This is the cylinder body of a tiny air actuator that tilts a camera head; 30 are needed a year. It swings a few degrees on a hardened 1 mm pin, the datum, which crosses 1.25 mm to one side of the cylinder's centreline in a flange slot 4.4 mm wide. Ahead of the pin it takes a 4.75 mm piston with an O-ring, which comes home 1.3 mm from the pin, 6 mm of stroke and a return spring, and it must hold an acetal end cover whose outer face lies 16.9 mm from the pin and which is pushed outward with 13 N, or 19 N in the pressure test. Behind the pin, air arrives on the centreline by a 2.5 × 1.5 mm hose at up to 7 bar, tested at 10.5. Neighbours limit it to 5.8 mm across, and it works among gel.

Every joint in the air's way could leak, so bore, floor, neck and hose barb are turned from one bar of 304. The bore is 4.8 mm and the outside 5.5 mm. At the test pressure the 0.35 mm wall carries 1.05 × 4.8/0.7 = 7 MPa.

The neck is a solid 4.2 mm, which runs in the slot with 0.1 mm a side. Its 1.05 mm pin hole passes the 0.8 mm air bore with 0.33 mm of metal between them, and has as much outside it. No hole breaks the bore where the seal travels. At home the piston rests on the flat ring outside the floor's 3.6 mm drill cone.

The last 0.7 mm of the mouth is rolled in by 0.2 mm a side, which locks the cover without a thread; this wall would be too thin for one. Once rolled, the mouth is 4.5 mm inside, which the 4.75 mm piston can't pass. So these 0.7 mm are first turned as a bell, which opens to 5.4 mm inside and 6 mm outside and leads in the O-ring, 5.1 mm across on its piston; they are rolled in to 4.5 mm only once piston, spring and cover are in place. The model shows the bell, as the barrel is turned. The rolling comes before the cylinder joins its neighbours, and leaves it 5.5 mm across, within their 5.8 mm. The barb is 1.9 mm, to stretch the 1.5 mm hose.

The model, in CadQuery:

```python
"""Barrel. The origin lies on its centreline, level with the pin, whose axis is at x = -1.25; z runs toward the hose, so the mouth is at -z."""

from math import radians, tan
import cadquery as cq

PLAY = 0.05  # of turned and drilled fits
LEAD_IN = 0.15
PIVOT_INSET = 1.25
PIN_D = 1
PIN_HOLE = PIN_D + PLAY
BORE, STROKE = 4.8, 6
BARREL_D, MOUTH_Z, EDGE = 5.5, -16.9, 0.1  # a wall of 0.35 round the spring's room
COVER_L = 1.4
COVER_RIM = 0.25
ROLL_L = 0.7  # the barrel's end, rolled into the cover's groove
BELL = 0.25  # until then that end is a bell of 5.4 inside, which leads in the seal, 5.1 across on its piston
ROD_PROUD = 0.2
STOP_L = 6.3
GROOVE_W = 1.3
GROOVE_LAND = 0.3
FLOOR_D = 3.6
DRILL_POINT = 140
NECK_D, NECK_END, NECK_EDGE, AIR_BORE = 4.2, 1.5, 0.5, 0.8  # solid round the pivot pin's hole; its chamfer clears the pocket as it swings
BARB_D = 1.9
BARB_STEM = 1.6
BARB_L = 2.8
BARB_CONE = 1.2
PISTON_L = GROOVE_W + 2 * GROOVE_LAND
STOP_Z = ROD_PROUD + COVER_L + STROKE  # these three count from the rod's shoulder
PISTON_Z = STOP_Z + STOP_L
ROD_L = PISTON_Z + PISTON_L
RIM_Z, FLOOR_Z = MOUTH_Z + COVER_RIM, MOUTH_Z - ROD_PROUD + ROD_L
SHOULDER_Z, NECK_Z = FLOOR_Z + LEAD_IN, -PIN_HOLE / 2 - EDGE


def drill_point(d, angle=DRILL_POINT):
    """How far a drill's point runs ahead of its lips."""
    return d / 2 / tan(radians(angle / 2))


rolled_in = -BELL  # as turned; the end is rolled in once piston, spring and cover are in place

outside = [
    (BARREL_D / 2 - rolled_in, RIM_Z),
    (BARREL_D / 2, RIM_Z + ROLL_L),
    (BARREL_D / 2, SHOULDER_Z),
    (NECK_D / 2, NECK_Z),
    (NECK_D / 2, NECK_END - NECK_EDGE),
    (NECK_D / 2 - NECK_EDGE, NECK_END),
]
barb = [
    (BARB_STEM / 2, NECK_END),
    (BARB_STEM / 2, NECK_END + BARB_L - BARB_CONE),
    (BARB_D / 2, NECK_END + BARB_L - BARB_CONE),
    (BARB_STEM / 2 - EDGE, NECK_END + BARB_L),
    (0, NECK_END + BARB_L),
]
inside = [
    (0, FLOOR_Z + drill_point(FLOOR_D)),
    (FLOOR_D / 2, FLOOR_Z),
    (BORE / 2, FLOOR_Z),
    (BORE / 2, RIM_Z + ROLL_L),
    (BORE / 2 - rolled_in + EDGE / 2, RIM_Z),
]

air_bore = (
    cq.Workplane("XY", origin=(0, 0, FLOOR_Z))
    .circle(AIR_BORE / 2)
    .extrude(NECK_END + BARB_L - FLOOR_Z)
)
pin_hole = (
    cq.Workplane("XZ", origin=(-PIVOT_INSET, 0, 0))
    .circle(PIN_HOLE / 2)
    .extrude(NECK_D / 2, both=True)
)

result = (
    cq.Workplane("XZ")
    .polyline(outside + barb + inside)
    .close()
    .revolve(360, (0, 0, 0), (0, 1, 0))
    .cut(air_bore)
    .cut(pin_hole)
)
```
